Design the housing of a 13 W underwater lamp. Distances run back from its front face, where the window seats.

- Window: 28.4 mm glass on a 23 x 1.5 mm face O-ring, held by a ring with an M30 x 1 thread that reaches 4.8 mm back.
- Emitter: 20 mm board, 1.6 mm thick, on 0.3 mm thermal tape, its underside 8.1 mm back. Leads pass rearward 8.2 mm off the axis, in a 3 mm grommet.
- Reflector: 21.6 mm across, from 0.2 to 5 mm.
- Rear cap: 20.9 mm spigot, 5.5 mm long; 18 x 1.5 mm O-ring in an 18.6 mm groove; three M2.5 screws on a 13 mm radius. Its driver, 16 mm across, reaches 13.8 mm into the housing, and the leads need slack to unplug.
- Outside: tied into a cradle of 31 mm bore.
- 0.5 MPa, fresh or salt water; 600 a year.

Heat and sealing both point to one turned piece of 6061-T6. Seal bore, O-ring groove and threads are anodised too and turned to suit the coating, as salt water reaches them and would pit bare metal under the O-rings. Only the reflector's bore, which stays dry, is masked.

The emitter sits on a 3 mm shelf that is part of the wall. Its centre runs only 13 / (4π x 167 x 0.003) = 2 K hotter than its edge, and the wall outside is wet. A pocket locates the board, and a step above it stops the reflector clear of the solder joints.

The front groove is 1.15 mm deep and squeezes the window's O-ring 23 %. Behind the M30 thread a 2 mm relief gives the tool its run-out.

At the back a 21 mm seal bore takes the cap. The wall there runs from 10.5 to 15.5 mm radius, so M2.5 threads on 13 mm lie in its middle, outside the seal. The housing is 30.8 mm long, which leaves 5.6 mm between shelf and driver for coiled leads.

The model, in build123d:

```python
"""Lamp body. The emitter sits on the shelf, which leads its heat to the water; its leads lie coiled in the room behind.
z points along the beam; z = 0 is the outer face of the window's ring, the bezel, 4.2 mm in front of the housing's front face."""

import math
from build123d import *

LAMP_WAIST_D = 31
BEZEL_L = 9
BEZEL_LIP = 1.2
BEZEL_THREAD = 30
GLASS_T = 3
LAMP_FACE = -BEZEL_LIP - GLASS_T
LAMP_BORE, LAMP_SHELF, LAMP_SHELF_T, LAMP_BACK = 20.5, -12.6, 3, -35
LAMP_SEAL_D = 21
LAMP_SEAL_L = 6.5
CAP_SCREW_R = 13
CAP_THREAD = 6
RELIEF_W, RELIEF_DEPTH = 2, 0.7  # behind the bezel's thread
GREEN_D, GREEN_W, GREEN_DEPTH = 23, 2.2, 1.15
LED_D, LED_T, TAPE_T, LED_HOLE_R, LEAD_BUSH_D = 20, 1.6, 0.3, 8.2, 3
LED_Z = LAMP_SHELF + TAPE_T
REFLECTOR_D = 21.6
REFLECTOR_Z = LED_Z + LED_T + 1.5
CORE = {2: 1.6, 2.5: 2.05, 3: 2.5, 5: 4.2}
UP = (Align.CENTER, Align.CENTER, Align.MIN)
DOWN = (Align.CENTER, Align.CENTER, Align.MAX)


def polar(r, angle):
    return r * math.cos(math.radians(angle)), r * math.sin(math.radians(angle))


def half_section(*points):
    """The half section of a round piece through (radius, z) points."""
    with BuildSketch(Plane.XZ) as section:
        with BuildLine():
            Polyline(*points, close=True)
        make_face()
    return section.sketch


CAP_SCREWS = [polar(CAP_SCREW_R, 90 + 120 * k) for k in range(3)]

r, nose, bore, floor = LAMP_WAIST_D / 2, BEZEL_THREAD / 2, LAMP_BORE / 2, LAMP_SHELF - LAMP_SHELF_T
seal, relief = LAMP_BACK + LAMP_SEAL_L, -BEZEL_L - 1
with BuildPart() as body:
    revolve(half_section((REFLECTOR_D / 2, LAMP_FACE), (nose - 0.7, LAMP_FACE), (nose, LAMP_FACE - 0.7), (nose, relief + RELIEF_W), (nose - RELIEF_DEPTH, relief + RELIEF_W), (nose - RELIEF_DEPTH, relief), (r, relief), (r, LAMP_BACK),
                         (LAMP_SEAL_D / 2 + 0.4, LAMP_BACK), (LAMP_SEAL_D / 2, LAMP_BACK + 1), (LAMP_SEAL_D / 2, seal), (bore, seal),
                         (bore, floor), (0, floor), (0, LAMP_SHELF), (LED_D / 2 + 0.1, LAMP_SHELF), (LED_D / 2 + 0.1, REFLECTOR_Z), (REFLECTOR_D / 2, REFLECTOR_Z)), Axis.Z)
    with BuildSketch(Plane.XY.offset(LAMP_FACE)):
        Circle(GREEN_D / 2 + GREEN_W)
        Circle(GREEN_D / 2, mode=Mode.SUBTRACT)
    extrude(amount=-GREEN_DEPTH, mode=Mode.SUBTRACT)
    with Locations((0, LED_HOLE_R, LAMP_SHELF)):
        Cylinder(LEAD_BUSH_D / 2, LAMP_SHELF_T, align=DOWN, mode=Mode.SUBTRACT)
    with Locations(*[(x, y, LAMP_BACK) for x, y in CAP_SCREWS]):
        Cylinder(1.25, CAP_THREAD, align=UP, mode=Mode.SUBTRACT)
        Cylinder(CORE[2.5] / 2, CAP_THREAD + 1.5, align=UP, mode=Mode.SUBTRACT)

result = body.part
```
